The robot's stop is a snap-in rocker switch worked through an opening in a 2 mm panel. The opening must show no switch rim, so the switch needs a seat of its own beneath the panel.

Datum is the middle of the opening, which is 13.3 mm wide (x) and 27 long (y). Three M2 screws pass through the panel at (−10, 0), (11.5, −10.8) and (11.5, 10.8), with 3 mm spacers under it. The switch's body is 26.7 x 13.0 and its rim 30 x 15.5 x 2; its snaps grip 3 mm. A nut block ends at x −13.8, beside the left screw.

The stop is struck with up to 50 N, straight down. We build 50 robots a year.

Sheet acrylic 3 mm thick suits the switch's snaps, and the laser cuts window and holes in one setting. The window is 13.3 x 27 mm, which leaves the body 0.3 of play each way.

On 3 mm spacers the 2 mm rim stays 1 mm below the panel, out of sight.

The outline keeps 3 mm round each screw's centre. On the left that puts the edge at −13, which clears the nut block by 0.8 mm. Beyond each end of the window 2.5 mm remains, and the rim covers 1.5 of it.

A blow pushes the carrier away from the panel, so the three screws take it in tension. The bars at the window's ends are only 2.5 mm wide and carry the switch's rim, so the 50 N blow should be tried.

CAD program (CadQuery, mm):

```python
"""Drive switch carrier."""

import cadquery as cq

THIN = 3
M2_HOLE = 2.2
SWITCH_OPENING_L = 27
DRIVE_SWITCH_OPENING = 13.3
DRIVE_SWITCH_SCREWS = [(-10, 0), (11.5, -10.8), (11.5, 10.8)]
CARRIER_EDGE = 3
CARRIER_END = 2.5

(left, _), _, (right, y) = DRIVE_SWITCH_SCREWS
r, end, side = CARRIER_EDGE, SWITCH_OPENING_L / 2 + CARRIER_END - CARRIER_EDGE, DRIVE_SWITCH_OPENING / 2
carrier = (
    cq.Workplane("XY")
    .polyline([(left, end), (left, -end), (side, -end), (right, -y), (right, y), (side, end)])
    .close()
    .offset2D(r, "arc")
    .extrude(THIN)
    .faces(">Z")
    .workplane(origin=(0, 0, 0))
    .rect(DRIVE_SWITCH_OPENING, SWITCH_OPENING_L)
    .cutThruAll()
    .pushPoints(DRIVE_SWITCH_SCREWS)
    .hole(M2_HOLE)
)

result = carrier
```
